Job: hold a drone's 7 kg battery, which the pilot drops in from above and pulls out by its handle at every refill.

Take the middle of the battery's underside as datum, x across and y rearward. The battery is 170 mm in x and 104 in y. On each narrow side a sprung catch, 10 mm wide, stands out about 3.8 mm, with its top 109.8 mm up; the handle draws both catches back. The tray hangs from the underside of the drone's floor at z 130, round an opening of 179 x 112 mm. The floor has bosses for 4.2 mm tapping screws at (±100, −38) and (±55, 67). Behind y 10 the rear legs stay outside x ±93, except in the top 8 mm, where they reach in to ±90.

Jolts of 3 g act up and down, 206 N each way. Rain, spray and hose water run in from above. 1,500 are needed a year.

The battery needs a close box that drains and gives its catches an edge. I mould it in PA6-GF30 with 2.5 mm walls and 0.3 mm of play round the battery's foot. Draft is only 0.5°, so the play at the top stays below 1.5 mm.

Each narrow side has three windows, 18 mm wide. The catch springs into the middle one and hooks under its top edge, 0.2 mm above it. In an upward jolt each catch presses with 103 N on about 10 x 2.5 mm, or 4 MPa. Slides in the mould form the windows, and also four upright ribs on each side that stiffen the wall between them.

Three slots of 34 x 70 mm in the floor let water straight out and leave broad bars under the battery. Four ears, 4 mm thick, reach the floor's bosses; the front pair goes out sideways and the rear pair backward, clear of the legs.

CAD program (FreeCAD, mm):

```python
"""Battery tray, drawn in the drone's coordinates: the middle of the battery's underside lies at (0, 187.75, 256)."""

import math

import FreeCAD as App
import Part
from FreeCAD import Vector

REAR_Z = 417


def slope(degrees):
    return math.tan(math.radians(degrees))


def left_and_right(half):
    """An outline, or a list of places, from its left half."""
    return [*half, *[(-p[0], *p[1:]) for p in reversed(half)]]


REAR_FLOOR = REAR_Z - 31
WELL_X, WELL_FRONT, WELL_REAR = 89, 132.5, 243
BATTERY_W = 170
BATTERY_L = 104
BATTERY_Z = 256
BATTERY_Y = (WELL_FRONT + WELL_REAR) / 2
TRAY_T, TRAY_PLAY, TRAY_DRAFT, EAR_T = 2.5, 0.3, 0.5, 4
TRAY_SCREWS = left_and_right([(100, 150), (55, 255)])
TRAY_RIBS, TRAY_RIB_X = (-45, -15, 15, 45), 92
TRAY_WINDOWS = (-30, 0, 30)
TRAY_WINDOW_W = 18
TRAY_WINDOW_Z = (285, 366)
DOWN = Vector(0, 0, -1)


def plan(outline, z=0.0, inward=0.0):
    """The face of an outline (x0, x1, y0, y1, corner radius) at height z, with its edges moved inward."""
    x0, x1, y0, y1, radius = outline
    x0, x1, y0, y1 = x0 + inward, x1 - inward, y0 + inward, y1 - inward
    if not radius:
        corners = [Vector(x0, y0, z), Vector(x1, y0, z), Vector(x1, y1, z), Vector(x0, y1, z)]
        return Part.Face(Part.makePolygon([*corners, corners[0]]))
    r = max(radius - inward, 0.6)
    turns = []
    for x, y, start in ((x0 + r, y0 + r, 180), (x1 - r, y0 + r, 270), (x1 - r, y1 - r, 0), (x0 + r, y1 - r, 90)):
        angles = [math.radians(start + a) for a in (0, 45, 90)]
        turns.append([Vector(x + r * math.cos(a), y + r * math.sin(a), z) for a in angles])
    edges = []
    for here, after in zip(turns, [*turns[1:], turns[0]]):
        edges.append(Part.Arc(*here).toShape())
        edges.append(Part.LineSegment(here[-1], after[0]).toShape())
    return Part.Face(Part.Wire(edges))


def drafted(outline, z0, z1, true_at, draft, inward=0.0):
    """A prism from z0 to z1 that has the outline at height true_at and widens upward by the draft."""
    faces = [plan(outline, z, inward - (z - true_at) * slope(draft)) for z in (z0, z1)]
    return Part.makeLoft([f.OuterWire for f in faces], True, True)


def oblong(x, y, width, length, radius=0):
    """An outline centred on (x, y)."""
    return (x - width / 2, x + width / 2, y - length / 2, y + length / 2, radius)


TRAY_PLAN = oblong(0, BATTERY_Y, BATTERY_W, BATTERY_L, 5)


def tray_body(grown, z0, z1=REAR_FLOOR):
    return drafted(TRAY_PLAN, z0, z1, BATTERY_Z, TRAY_DRAFT, -TRAY_PLAY - grown)


added = []
for x, y in TRAY_SCREWS:
    if abs(x) > WELL_X:
        span = (*sorted((math.copysign(80, x), x + math.copysign(8, x))), y - 10, y + 10, 4)
    else:
        span = (x - 10, x + 10, y - 22, y + 8, 4)
    added.append(drafted(span, REAR_FLOOR - EAR_T, REAR_FLOOR, REAR_FLOOR, 2))
for side in (1, -1):
    for y in TRAY_RIBS:
        rib = oblong(side * (80 + TRAY_RIB_X) / 2, BATTERY_Y + y, TRAY_RIB_X - 80, 3.6)
        added.append(drafted(rib, BATTERY_Z + 4, TRAY_WINDOW_Z[1], TRAY_WINDOW_Z[1], 0.5))
tray = tray_body(TRAY_T, BATTERY_Z - TRAY_T).fuse(added)

tray = tray.cut(tray_body(0, BATTERY_Z, REAR_FLOOR + 1))

holes = []
for y in TRAY_WINDOWS:
    window = plan(oblong(BATTERY_Y + y, sum(TRAY_WINDOW_Z) / 2, TRAY_WINDOW_W, TRAY_WINDOW_Z[1] - TRAY_WINDOW_Z[0], 3))
    # x, y of the outline become y, z of the tray
    window.Placement = App.Placement(Vector(-WELL_X - 2, 0, 0), App.Rotation(Vector(1, 1, 1), 120))
    holes.append(window.extrude(Vector(2 * (WELL_X + 2), 0, 0)))
for x in (-50, 0, 50):
    holes.append(plan(oblong(x, BATTERY_Y, 34, 70, 6), BATTERY_Z).extrude(DOWN * TRAY_T))  # drains
for x, y in TRAY_SCREWS:
    holes.append(Part.makeCylinder(4.5 / 2, EAR_T, Vector(x, y, REAR_FLOOR), DOWN))

result = tray.cut(holes).removeSplitter()
Part.show(result)
```
